A centrifuge rotor's four buckets swing inside a shell that turns with them at 6,000 rpm, cuts their drag and holds any spill. Design that shell. It carries no bucket load.

Datum: rotor axis, z = 0 on the face where the yoke's hub sits.

- Hub above: 59 mm square, its corners rounded to 74 across. Sleeve below: pilot 37.96, flange 74 across and 12 deep, clamped by four M5 screws at radius 30, at 48°, 135°, 225° and 315°.
- Buckets: pivots at radius 116.5, z = 34; they sweep 77.6 mm about these, downward and outward, and need 2 mm of clearance.
- Rim seal: pushes onto an upright edge at z = 105, inside radius 176. Its channel is 1.9 wide and should be stretched 0.3 a side; its inner leg is 7 deep.
- Chamber: 440 mm across.
- Washed, wiped with ethanol, autoclaved at 121 °C.
- 500 a year.

The shell is loaded mainly by its own spin. As a free ring of 200 mm radius it sees 2,680 × (628 × 0.2)² = 42 MPa, well under the 193 MPa yield of 5052-H32. That sheet also spins well, and spinning needs no press dies.

One wall of 2.5 mm runs throughout, and it gives the seal its 0.3 mm a side. The inside wall stands at a radius of 197.0 at pivot height, where the buckets reach about 194.1; about 2.8 mm remains. The floor lies 62.5 mm below the hub face, 18.9 below the lowest sweep.

The neck is narrower than the belly, so the mandrel must split to come out. Large bends, 62 mm at the heel, let the sheet flow. The raised middle stays flat for clamping. Its 38 mm bore is turned true to the wall after spinning, since it centres the shell, and the four 5.5 mm holes are drilled in a jig. The surface is anodised.

CAD program (FreeCAD, mm):

```python
"""Bowl; z = 0 under its floor, 65 mm below the face where the yoke's hub sits."""

import math

import FreeCAD as App
import Part
from FreeCAD import Vector

PIVOT_Z = 99
CHAMFER = 0.5
HUB_DROP = 34
LOCK_D = 38
LOW_SCREW_R = 30
LOW_PLACES = [App.Rotation(Vector(0, 0, 1), angle).multVec(Vector(LOW_SCREW_R, 0, 0))
              for angle in (48, 135, 225, 315)]  # one is out of step, so the bowl goes back as it was balanced
BOWL_T, BOWL_R, BOWL_H = 2.5, 200, 170
DECK_R, DECK_Z, FLOOR_R = 48, PIVOT_Z - HUB_DROP, 82  # the raised middle, which covers the drive
HEEL_R, WALL_Z, SHOULDER_R, SHOULDER_Z, NECK_R = 196, 149, 189, 161, 176
BOWL_LINE = [(LOCK_D / 2, DECK_Z, 0), (DECK_R, DECK_Z, 14), (FLOOR_R, BOWL_T, 20), (HEEL_R, BOWL_T, 62), (BOWL_R - BOWL_T, WALL_Z, 14),
             (SHOULDER_R, SHOULDER_Z, 10), (NECK_R, SHOULDER_Z, 5), (NECK_R, BOWL_H, 0)]  # the inside: radius, height, bend radius
LOW_CLEAR = 5.5
SLEEVE_Z = DECK_Z - BOWL_T


def rims(part, *circles):
    """The edges round the axis that have these diameters and heights."""
    return [e for e in part.Edges if isinstance(e.Curve, Part.Circle) for d, z in circles
            if abs(2 * e.Curve.Radius - d) < 0.01 and (e.Curve.Center - Vector(0, 0, z)).Length < 0.01]


def rounded(line, shift=0):
    """The edges of a line through (u, v, corner radius), moved to its right by shift."""
    def beside(point, way):
        way = Vector(way).normalize()
        return point + Vector(way.z, 0, -way.x) * shift

    points = [Vector(u, 0, v) for u, v, _ in line]
    edges = []
    start = beside(points[0], points[1] - points[0])
    for before, corner, after, (_, _, radius) in zip(points, points[1:], points[2:], line[1:]):
        back = (before - corner).normalize()
        ahead = (after - corner).normalize()
        half = back.getAngle(ahead) / 2
        reach = radius / math.tan(half)
        middle = corner + (back + ahead).normalize() * (radius / math.sin(half) - radius)
        bend_start = beside(corner + back * reach, back * -1)
        bend_middle = beside(middle, ahead - back)
        bend_end = beside(corner + ahead * reach, ahead)
        edges.append(Part.LineSegment(start, bend_start).toShape())
        edges.append(Part.Arc(bend_start, bend_middle, bend_end).toShape())
        start = bend_end
    end = beside(points[-1], points[-1] - points[-2])
    edges.append(Part.LineSegment(start, end).toShape())
    return edges


def wall(line, thickness):
    """The section of an even wall along such a line."""
    inside, outside = rounded(line), rounded(line, thickness)
    ends = [Part.makeLine(inside[i].Vertexes[i].Point, outside[i].Vertexes[i].Point) for i in (0, -1)]
    return Part.Face(Part.Wire(Part.sortEdges(inside + outside + ends)[0]))


bowl = wall(BOWL_LINE, BOWL_T).revolve(Vector(0, 0, 0), Vector(0, 0, 1), 360)
bowl = bowl.makeChamfer(CHAMFER, rims(bowl, (LOCK_D, SLEEVE_Z)))
bowl = bowl.cut([Part.makeCylinder(LOW_CLEAR / 2, BOWL_T + 2, place + Vector(0, 0, SLEEVE_Z - 1))
                 for place in LOW_PLACES])

result = bowl
Part.show(result)
```
